This part carries the leaf-spring pack of a guitar toggle switch from the switch's bushing, behind the panel. Measure from the bushing's axis and the panel's back face. The bushing has a 16 mm flange below, a 12.9 mm seat 1.4 mm high with ribs to 13.3 mm, and a key 2.3 mm wide reaching 7.3 mm toward the pack; the panel must lie flat over it. The pack is centred 26.8 mm along and 11.7 mm down, in the vertical plane through the axis. Its spacers are 10.2 mm wide and 17.8 mm high, on two 4.4 mm nylon sleeves 9.2 mm apart vertically, which this part must grip. A 0.3 mm earth lug lies against its front. The lever pushes a leaf sideways with up to 7 N at the bushing's axis. The pocket is 22 mm wide, centred on the axis, and 25 mm deep; moving leaves come within 4.9 mm of the panel. Sweat may reach it. We need 200,000 a year.

A flat seat under the panel and a vertical face for the pack call for one plate with a leg bent down. It is DC01 steel from a progressive die, tumbled and nickel plated against sweat. At 1.52 mm it is 0.12 mm thicker than the bushing's seat is high, so the panel lies flat.

The 13.2 mm hole crushes the 13.3 mm ribs, and a 2.4 mm keyway stops the bushing turning. Two 4.3 mm holes in the leg grip the sleeves.

The leg is 10 mm wide. A leaf's push twists it by 7 × 26.8 = 188 N mm, which gives 3 × 188 / (10 × 1.52²) = 24 MPa, low for this steel. A rib pressed 0.5 mm down stiffens the plate between bushing and leg.

The round end has a 9.5 mm radius, inside the pocket. From there the edge tapers to a relief beside the leg, so that the bend, 1 mm inside, does not tear the plate.

CAD program (FreeCAD, mm):

```python
"""Bracket."""

from math import cos, radians, sin

import FreeCAD as App
import Part
from FreeCAD import Vector

STACK_X, STACK_Z = -26.8, -11.7  # its middle
SCREW_SPAN = 9.2
TIGHT_HOLE = 4.3
SCREWS = [(0, SCREW_SPAN / 2), (0, -SCREW_SPAN / 2)]
BRACKET_T, BRACKET_R, TAPER, HEEL_R, NOTCH_R = 1.52, 9.5, 35, 4.5, 1
LEG_W, LEG_END, LEG_R, LEG_BEND_R = 10, -20.4, 1, 1
RIB_AT, RIB_L, RIB_W, RIB_H = (-19, -6.2), 7.4, 1.6, 0.5
SEAT_HOLE, KEYWAY_W, KEYWAY_X, KEYWAY_R = 13.2, 2.4, -7.6, 0.5
GROUND_T = 0.3
CORE_Y = (BRACKET_T + GROUND_T) / 2
LEG_BEND_Y = CORE_Y - BRACKET_T - LEG_BEND_R


def plate_corners():
    """The bracket's plate beside the bend: heel, foot of the round end, and the relief notch at the end of the taper."""
    left, right, taper = STACK_X - LEG_W / 2, STACK_X + LEG_W / 2, radians(TAPER)
    return (left, -BRACKET_R), (-BRACKET_R * sin(taper), BRACKET_R * cos(taper)), (right, (BRACKET_R + right * sin(taper)) / cos(taper))


def edges_at(shape, *middles):
    """The edges of a shape that have their middles at these points."""
    return [e for e in shape.Edges if any(e.CenterOfMass.isEqual(m, 1e-5) for m in middles)]


heel, tangent, notch = plate_corners()

# leg and its bend, drawn from the side
bend_z = -BRACKET_T - LEG_BEND_R
outer_r = LEG_BEND_R + BRACKET_T
mid = sin(radians(45))
leg_x = STACK_X - LEG_W / 2
outer_top = Vector(leg_x, LEG_BEND_Y, 0)
outer_mid = Vector(leg_x, LEG_BEND_Y + outer_r * mid, bend_z + outer_r * mid)
outer_foot = Vector(leg_x, CORE_Y, bend_z)
inner_foot = Vector(leg_x, CORE_Y - BRACKET_T, bend_z)
inner_mid = Vector(leg_x, LEG_BEND_Y + LEG_BEND_R * mid, bend_z + LEG_BEND_R * mid)
inner_top = Vector(leg_x, LEG_BEND_Y, -BRACKET_T)
outer_end = Vector(leg_x, CORE_Y, LEG_END)
inner_end = Vector(leg_x, CORE_Y - BRACKET_T, LEG_END)
side = Part.Wire([
    Part.Arc(outer_top, outer_mid, outer_foot).toShape(),
    Part.LineSegment(outer_foot, outer_end).toShape(),
    Part.LineSegment(outer_end, inner_end).toShape(),
    Part.LineSegment(inner_end, inner_foot).toShape(),
    Part.Arc(inner_foot, inner_mid, inner_top).toShape(),
    Part.LineSegment(inner_top, outer_top).toShape(),
])
leg = Part.Face(side).extrude(Vector(LEG_W, 0, 0))
leg_corners = [Vector(STACK_X + dx, CORE_Y - BRACKET_T / 2, LEG_END) for dx in (-LEG_W / 2, LEG_W / 2)]
leg = leg.makeFillet(LEG_R, edges_at(leg, *leg_corners))
for x, z in SCREWS:
    start = Vector(STACK_X + x, -2 * BRACKET_T, STACK_Z + z)
    leg = leg.cut(Part.makeCylinder(TIGHT_HOLE / 2, 4 * BRACKET_T, start, Vector(0, 1, 0)))

# plate with its round end
straights = Part.makePolygon([
    Vector(*tangent, 0),
    Vector(*notch, 0),
    Vector(notch[0], LEG_BEND_Y, 0),
    Vector(heel[0], LEG_BEND_Y, 0),
    Vector(*heel, 0),
    Vector(0, -BRACKET_R, 0),
])
round_end = Part.Arc(Vector(0, -BRACKET_R, 0), Vector(BRACKET_R, 0, 0), Vector(*tangent, 0)).toShape()
plate = Part.Face(Part.Wire(straights.Edges + [round_end])).extrude(Vector(0, 0, -BRACKET_T))
for (x, y), radius in ((heel, HEEL_R), (notch, NOTCH_R)):
    plate = plate.makeFillet(radius, edges_at(plate, Vector(x, y, -BRACKET_T / 2)))

seat = Part.makeCylinder(SEAT_HOLE / 2, BRACKET_T, Vector(0, 0, -BRACKET_T))
keyway = Part.makeBox(-KEYWAY_X, KEYWAY_W, BRACKET_T, Vector(KEYWAY_X, -KEYWAY_W / 2, -BRACKET_T))
keyway_corners = [Vector(KEYWAY_X, y, -BRACKET_T / 2) for y in (-KEYWAY_W / 2, KEYWAY_W / 2)]
keyway = keyway.makeFillet(KEYWAY_R, edges_at(keyway, *keyway_corners))

# stiffening rib, pressed down
rib_straight = RIB_L - RIB_W
rib_x = -rib_straight / 2
section = Part.makePolygon([
    Vector(rib_x, -RIB_W / 2 - RIB_H, 0),
    Vector(rib_x, -RIB_W / 2, -RIB_H),
    Vector(rib_x, RIB_W / 2, -RIB_H),
    Vector(rib_x, RIB_W / 2 + RIB_H, 0),
    Vector(rib_x, -RIB_W / 2 - RIB_H, 0),
])
rib = Part.Face(section).extrude(Vector(rib_straight, 0, 0))
half_cone = Part.makeCone(RIB_W / 2, RIB_W / 2 + RIB_H, RIB_H, Vector(0, 0, -RIB_H), Vector(0, 0, 1), 180)
rib_ends = [
    half_cone.rotated(Vector(0, 0, 0), Vector(0, 0, 1), angle).translated(Vector(x, 0, 0))
    for angle, x in ((90, rib_x), (-90, -rib_x))
]
rib = rib.multiFuse(rib_ends).removeSplitter().translated(Vector(*RIB_AT, 0))

result = (
    plate
    .cut(seat)
    .cut(keyway)
    .fuse(leg)
    .fuse(rib.translated(Vector(0, 0, -BRACKET_T)))
    .cut(rib)
    .removeSplitter()
)
Part.show(result)
```
